- Clamps the inner ring of a turntable bearing onto a fixed hub, in a small robot arm.
- Bearing: 35 × 44 × 5 mm; its inner ring is 38 mm outside. The hub's seat stops 0.1 mm below the ring's top.
- Above comes a flanged plate 38 mm across, holding the servo's horn. Its 20.95 mm spigot passes down through this piece into the hub.
- Four M3 bolts on a 28 mm circle draw the stack together.
- The flange lies 6 mm above the bearing. Foils of 0.5 mm can make up the height.
- The turning side stands on a clamp of 5 mm sheet, and carries the servo on top of a floor of 8 mm sheet. The true thickness of both varies by ±5%. The horn must keep its height relative to the servo.
- The turntable tips with 1.5 N m. 150 kits a year.

Height is the difficulty here. The turning side rises or falls with the true thickness of its 5 mm sheet, by up to 0.25 mm, and the horn should follow it. Cutting this disc from the same acrylic sheet makes both sides grow alike. Two 0.5 mm foils fill the rest of the 6 mm. The 8 mm floor can still shift the servo by 0.4 mm, and adding or leaving out a foil brings that within 0.25 mm.

The outside is 38 mm, equal to the inner ring, so the disc presses on a band 1.5 mm wide and stays off the turning part of the bearing. The hub's seat is 0.1 mm low, so the bolts' force reaches the ring.

The 21.3 mm bore clears the spigot, which centres itself in the hub and not here. For the same reason the four bolt holes are an easy 3.4 mm. The laser cuts them in the same run as the rest, and they leave 1.65 mm of acrylic to the bore.

CAD program (CadQuery, mm):

```python
"""Hub disc. Clamps the bearing's inner ring; of the same sheet as the clamp rings, so that both stacks grow alike."""

import cadquery as cq

RING_SHEET = 5
M3_HOLE = 3.4
HUB_D = 38
HUB_BORE = 21
HUB_BOLT_R = 14
SPIGOT_HOLE = HUB_BORE + 0.3


result = (
    cq.Workplane("XY")
    .circle(HUB_D / 2)
    .circle(SPIGOT_HOLE / 2)
    .extrude(RING_SHEET)
    .faces(">Z")
    .workplane(origin=(0, 0, RING_SHEET))
    .polarArray(HUB_BOLT_R, 0, 360, 4)
    .hole(M3_HOLE)
)
```
